Two folding handles, 60 a year in all, lie in the top plate of a wafer magazine and swing up to meet over its middle, so that one hand can carry it with 40 mm of finger room above the plate. This one turns on a fixed 3.9 shaft; from the centre of the plate's top face the shaft lies 21.5 to the side and 4 down, and crosses a pocket that reaches 96.5 to the side, is 107 wide along the shaft and 11 deep, and must take the folded handle flush. Sprung balls of 1.5 diameter stand 0.4 out of both pocket walls, 37.5 to the side and 4 down, to hold it folded; raised, the pair must take 353 N, three times the 12 kg limit, at 15 to 40 °C and under isopropanol wipes.

Folded flush and strong enough for half of 353 N: a U milled from 6061-T6 plate does both. It is 8 mm thick and centred on a shaft 4 down, so its top is flush and 3 stays free below.

The U is 106.7 wide, which leaves 0.15 to each pocket wall, and the balls reach about 0.25 into dimples 16 from the pivot. The grip's inner face is 48 from the pivot, for the 40 of finger room. Its outer face, at 59.5, leaves 15.5 to the pocket's end, where a fingertip can lift it. Behind the pivot the legs reach 4.5, so their corners swing at 6.0 and clear the floor, 7 below.

With the load at mid-grip, the 11.5 x 8 section sees 177 × 96.7 / 4 / 168 = 25 MPa, against a yield of about 275. The inner edges, where the fingers pull, are chamfered 1.

The model, in CadQuery:

```python
"""Handle. Turns about its y axis and reaches along x."""

import cadquery as cq

SIDES = (-1, 1)
NOSE_GAP, DIMPLE_D = {3: 0.15, 4: 0.3}, 1.1
WELL_L = 107
PIVOT_D = 4
DETENT_ARM = 16
HANDLE_L, HANDLE_TAIL, HANDLE_T, HANDLE_LEG, HANDLE_GRIP = 59.5, 4.5, 8, 10, 11.5
HANDLE_W = WELL_L - 2 * NOSE_GAP[3]
HANDLE_C, HANDLE_R, HANDLE_EDGE = 5, 4, 1
FROM_X = (False, True, True)

tail = cq.Workplane("XY", origin=(-HANDLE_TAIL, 0, 0))
opening = (
    tail.box(HANDLE_TAIL + HANDLE_L - HANDLE_GRIP, HANDLE_W - 2 * HANDLE_LEG, HANDLE_T, centered=FROM_X)
    .edges("|Z and >X")
    .fillet(HANDLE_R)
)
rims = cq.selectors.BoxSelector(
    (0, -(HANDLE_W - HANDLE_LEG) / 2, -HANDLE_T),
    (HANDLE_L - HANDLE_C, (HANDLE_W - HANDLE_LEG) / 2, HANDLE_T),
)

handle = (
    tail.box(HANDLE_TAIL + HANDLE_L, HANDLE_W, HANDLE_T, centered=FROM_X)
    .edges("|Z and >X")
    .chamfer(HANDLE_C)
    .cut(opening)
    .faces("|Z")
    .edges(rims)
    .chamfer(HANDLE_EDGE)
    .cut(cq.Workplane("XZ").circle(PIVOT_D / 2).extrude(HANDLE_W, both=True))
)
for s in SIDES:
    dimple = cq.Solid.makeCone(
        DIMPLE_D / 2, 0, DIMPLE_D / 2,
        pnt=cq.Vector(DETENT_ARM, s * HANDLE_W / 2, 0),
        dir=cq.Vector(0, -s, 0),
    )
    handle = handle.cut(cq.Workplane(obj=dimple))

result = handle
```
